Design the right end wall of a bench filtration unit's housing. It closes the end of a folded steel cover of 1.5 mm sheet and carries a circuit board inside.

Measured back from the front face and up from the bench, the cover's outside runs through (0, 10), (0, 65), (77.8, 128), (176, 128), (176, 44), (154, 44) and (154, 10) mm. Its corners are rounded 3.5 mm, except the inward one at (154, 44), which has 2 mm. The underside stays open for a separate base.

The board's four M3 fixing points lie 90 mm apart front to back and 40 mm apart in height, centred at (112, 82). The board's back lies 10 mm inside the housing's outer end face. Nothing may leak through to it when the outside is wiped with ethanol or splashed. The unit weighs up to 8 kg and is lifted with hands at its ends and fingers under its rear overhang. 1,000 a year.

The wall has to match a folded profile, seal against splashes and hold a board. I laser cut it from 2 mm DC01, the same steel family as the cover, so the two can be TIG welded and powder coated together.

The outline follows the cover's outside exactly, including the 3.5 mm corners and the 2 mm inward one. The wall then caps the sheet's cut edge, and the seam can be dressed flush. The outer edge is rounded 1.5 mm, since hands hold the unit here. Half of 8 kg, about 40 N in the plane of a 2 mm plate, is a light load.

Four 4.2 mm holes at (67, 62), (157, 62), (67, 102) and (157, 102) take self-clinching blind standoffs, 10 mm long. They are pressed in while the blank is flat. Their closed ends lie flush with the outside under the paint, so no open hole leads to the board.

The model, in CadQuery:

```python
"""Right wall."""

from math import radians, tan
import cadquery as cq

DEPTH = 176
TOP_Z = 128
FRONT_Z = 65
SLOPE = 39
STEP_Y, STEP_Z = 154, 44  # the upper rear wall overhangs the lower one
SHEET, PLATE, BEND_R, CORNER_R = 1.5, 2, 2, 1.5
FOOT_H = 8
FLOOR_Z = FOOT_H + PLATE
SLOPE_Y = (TOP_Z - FRONT_Z) / tan(radians(SLOPE))
STANDOFF_D = 4.2
BOARD_Y = 112
BOARD_Z = 82
BOARD_HOLES = [(x, y) for x in (-45, 45) for y in (-20, 20)]

corners = [(0, FLOOR_Z), (0, FRONT_Z), (SLOPE_Y, TOP_Z), (DEPTH, TOP_Z), (DEPTH, STEP_Z), (STEP_Y, STEP_Z), (STEP_Y, FLOOR_Z)]
upright = cq.selectors.ParallelDirSelector(cq.Vector(0, 0, 1))
step = cq.selectors.NearestToPointSelector((STEP_Y, STEP_Z, PLATE / 2))

wall = (
    cq.Workplane("XY")
    .polyline(corners)
    .close()
    .extrude(PLATE)
    .edges(upright - step)
    .fillet(BEND_R + SHEET)
    .edges(step)
    .fillet(BEND_R)
    .faces(">Z")
    .edges()
    .fillet(CORNER_R)
)

# the board's standoffs
standoffs = (
    cq.Workplane("XY", origin=(BOARD_Y, BOARD_Z, 0))
    .pushPoints(BOARD_HOLES)
    .circle(STANDOFF_D / 2)
    .extrude(PLATE)
)

result = wall.cut(standoffs)
```
